This plate is the floor of a small racing quadcopter, and 400 are needed a year. With the craft's centre as datum and the nose toward -y, four motor arms lie on its top face, clamped by M3 screws at the corners and side middles of a 65 mm square, and seven posts for the upper deck stand over M3 screws at (±13, -90.3), (±28, ±28) and (0, 72.2) mm; a video unit above the nose is centred at (0, -53) with holes for M2 screws 20 mm apart. Circuit boards above the middle reach 25.5 mm from the centre, carry a part that dips 0.4 mm below the top face and are soldered from below, while each arm's inner end presses down with about 30 N at full thrust and the craft lands on the screw heads under this plate, on grass and grit.

The plate has to join fifteen screws and still leave the middle open. I rout it from 2 mm carbon and epoxy laminate, which conducts, so the boards above must not touch it.

A 54 mm square window reaches at least 1.5 mm beyond the boards and lets an iron in. Its corners have a 7 mm radius, which leaves 2.7 mm of laminate to the post holes at (±28, ±28). Left and right of the window, the edge has 5.5 mm lobes at the corner screws and a 3.8 mm boss at the middle one, scooped between them to save weight. From there the outline tapers to the two nose posts and the single tail post, each with a 3.2 mm ear.

All post and arm holes are 3.2 mm, to clear M3. The video unit's four holes, at (±10, -63) and (±10, -43), are 2.2 mm, to clear M2. That gives a 3.8 mm M2 cap head a rim of 0.8 mm to bear on, where a 3.2 mm hole would leave only 0.3 mm. The nose is opened by triangles and a split round vent below the video unit. Inside corners are 1.1 mm or more, so a 2 mm cutter does the whole outline.

The model, in build123d:

```python
"""Bottom plate."""

import math
from build123d import *

M3_CLEAR = 3.2
M2_CLEAR = 2.2
PLATE_T = 2
NOSE_POST, MID_POST, TAIL_POST, EAR_R = (13, -90.3), 28, (0, 72.2), 3.2
QUARTERS = [(-1, -1), (1, -1), (1, 1), (-1, 1)]  # front right, front left, rear left, rear right
MID_POSTS = [(sx * MID_POST, sy * MID_POST) for sx, sy in QUARTERS]
POSTS = [(-NOSE_POST[0], NOSE_POST[1]), NOSE_POST, *MID_POSTS, TAIL_POST]
CLAMP = 32.5  # the eight arm screws stand on a square of twice this size
CLAMP_SCREWS = [(i * CLAMP, j * CLAMP) for i in (-1, 0, 1) for j in (-1, 0, 1) if i or j]
WINDOW, WINDOW_R = 27, 7  # half width and corner of the open middle
CORNER_R = 1.1  # smallest inside corner of the decks
NOSE = [(0, -96, -10.6), (*NOSE_POST, EAR_R)]
LOBE_R, BOSS_R, SCOOP = 5.5, 3.8, (74.4, 13, -40)
CLAMP_SIDE = [(CLAMP, -CLAMP, LOBE_R), (SCOOP[0], -SCOOP[1], SCOOP[2]), (CLAMP, 0, BOSS_R), SCOOP]
BOTTOM_SIDE = [(91.4, -88, -75), *CLAMP_SIDE, (CLAMP, CLAMP, LOBE_R), (37.4, 73, -34)]
TAIL = [(*TAIL_POST, EAR_R)]
SMALL_PITCH = 20
VIDEO_Y = -53
REAR_HOLES_Y = 42
VENT_D, VENT_BAR = 14.6, 4
NOSE_TRIANGLE = [(1.6, -75), (7.8, -81.5), (7.8, -68.5)]
CHEEK_TRIANGLE = [(16.3, -60.5), (26.8, -40.8), (16.3, -46.3)]


def tangents(arcs):
    """The straight from each arc to the next: its start, end and heading."""
    runs = []
    for (xa, ya, ra), (xb, yb, rb) in zip(arcs, arcs[1:]):
        heading = math.atan2(yb - ya, xb - xa) + math.asin((ra - rb) / math.hypot(xb - xa, yb - ya))
        right = Vector(math.sin(heading), -math.cos(heading))
        runs.append((Vector(xa, ya) + right * ra, Vector(xb, yb) + right * rb, heading))
    return runs


def chain(arcs, closed=False):
    runs = tangents(arcs + arcs[:1] * closed)
    with BuildLine() as line:
        for start, end, _ in runs:
            Line(start, end)
        for (_, end, heading), (start, _, _) in zip(runs, runs[1:] + runs[:1] * closed):
            if (start - end).length > 1e-6:
                TangentArc(end, start, tangent=(math.cos(heading), math.sin(heading)))
    return line.line


def outline(arcs):
    with BuildSketch() as sketch:
        with BuildLine():
            add(chain(arcs, closed=True))
        make_face()
    return sketch.sketch


def both_sides(half):
    """A closed row of arcs from its half at +x, which starts and ends on the middle line."""
    return half + [(-x, y, r) for x, y, r in half[-2:0:-1]]


def triangle_pair(corners):
    with BuildSketch() as pair:
        Polygon(*corners, align=None)
        fillet(pair.vertices(), CORNER_R)
        mirror(about=Plane.YZ)
    return pair.sketch


def nose_openings():
    """Two opposed triangles and the split round vent under the video unit, alike in both decks."""
    with BuildSketch() as openings:
        with Locations((0, VIDEO_Y)):
            Circle(VENT_D / 2)
            Rectangle(VENT_BAR, VENT_D, mode=Mode.SUBTRACT)
        fillet(openings.vertices().filter_by(lambda v: abs(v.X) < VENT_BAR), CORNER_R)
        add(triangle_pair(NOSE_TRIANGLE))
    return openings.sketch


with BuildPart() as plate:
    with BuildSketch():
        add(outline(both_sides(NOSE + BOTTOM_SIDE + TAIL)))
        RectangleRounded(2 * WINDOW, 2 * WINDOW, WINDOW_R, mode=Mode.SUBTRACT)
        add(nose_openings(), mode=Mode.SUBTRACT)
        add(triangle_pair(CHEEK_TRIANGLE), mode=Mode.SUBTRACT)
    extrude(amount=PLATE_T)
    with Locations(*POSTS, *CLAMP_SCREWS):
        Hole(M3_CLEAR / 2)
    with Locations((0, VIDEO_Y)), GridLocations(SMALL_PITCH, SMALL_PITCH, 2, 2):
        Hole(M2_CLEAR / 2)
    with Locations((0, REAR_HOLES_Y)), GridLocations(SMALL_PITCH, 0, 2, 1):
        Hole(M3_CLEAR / 2)

result = plate.part
```
